A shaker table is steadied by an idle crank near each corner. Your part joins the crank's top bearing to the table, and the table must lift off by hand for cleaning and find its way back. Take heights from the table's underside.

The bearing is 10 × 26 × 8 mm and lies between 13 and 21 mm below; the crank's pin ends level with its top, and the crank's disc begins 25 mm below. In the table is a rubber bush with an 11.8 mm bore. Its flange, 30 mm across, hangs 3 mm below the underside, and the bush reaches 6 mm above it. A tray lies on the table, 6.35 mm above the underside. One corner may carry 120 N. Spilled medium and ethanol drip from above. Yearly need: 2400.

The table has to come off upward, so the joint is a peg in the rubber bush. I turn cup and peg as one piece in aluminium 6061 and anodise it against the spills.

The peg is 12 mm, a light squeeze in the 11.8 mm bore. Its last 2 mm taper to 8 mm and lead the table back on. It ends 5.5 mm above the table's underside, so the tray never touches it. The cup's flat top is 33 mm wide inside its chamfer and supports the whole 30 mm flange.

Below is a 26.02 mm bore, a sliding fit for the bearing with retaining compound. It is 10 mm deep, so the wall reaches 2 mm past the bearing and still clears the crank's disc by 2 mm. A 20 mm recess above the bearing leaves the shoulder on the outer ring only. The cup is closed on top, so drips run off outside the bearing.

The part in build123d (millimetres):

```python
"""Corner socket. Its pointed peg enters a bush in the table. The table's underside is at z = 97 (TABLE_H), not at 0."""

from build123d import *

FIT = 0.01
CORNER_BEARING = (10, 26, 8)
CORNER_SEAT = CORNER_BEARING[1] / 2 + FIT
TABLE_H = 97
BUSH_T = 3
PEG_D = 12
SOCKET_OUT = [(17, 74, 0.5), (17, TABLE_H - BUSH_T, 0.5), (PEG_D / 2, TABLE_H - BUSH_T), (PEG_D / 2, TABLE_H + 3.5), (4, TABLE_H + 5.5)]
SOCKET_IN = [(CORNER_SEAT, 74, 0.5), (CORNER_SEAT, 84), (10, 84), (10, 85.5), (0, 85.5)]


def outline(outer, bore=None):
    """The closed half section of a turned piece."""
    bore = bore or [(0, outer[0][1]), (0, outer[-1][1])]
    ring = [*outer, *([(0, outer[-1][1])] if bore[-1][1] != outer[-1][1] else []), *bore[::-1], *([(0, outer[0][1])] if bore[0][1] != outer[0][1] else [])]
    corners = []
    for before, (r, z, *cut), after in zip([ring[-1], *ring], ring, [*ring[1:], ring[0]]):
        ways = [Vector(p[0] - r, p[1] - z).normalized() * cut[0] for p in (before, after)] if cut else [Vector()]
        corners += [(r + way.X, z + way.Y) for way in ways]
    return corners


outer = SOCKET_OUT
bore = SOCKET_IN

with BuildPart() as piece:
    with BuildSketch(Plane.XZ):
        with BuildLine():
            Polyline(*outline(outer, bore), close=True)
        make_face()
    revolve(axis=Axis.Z)

result = piece.part
```
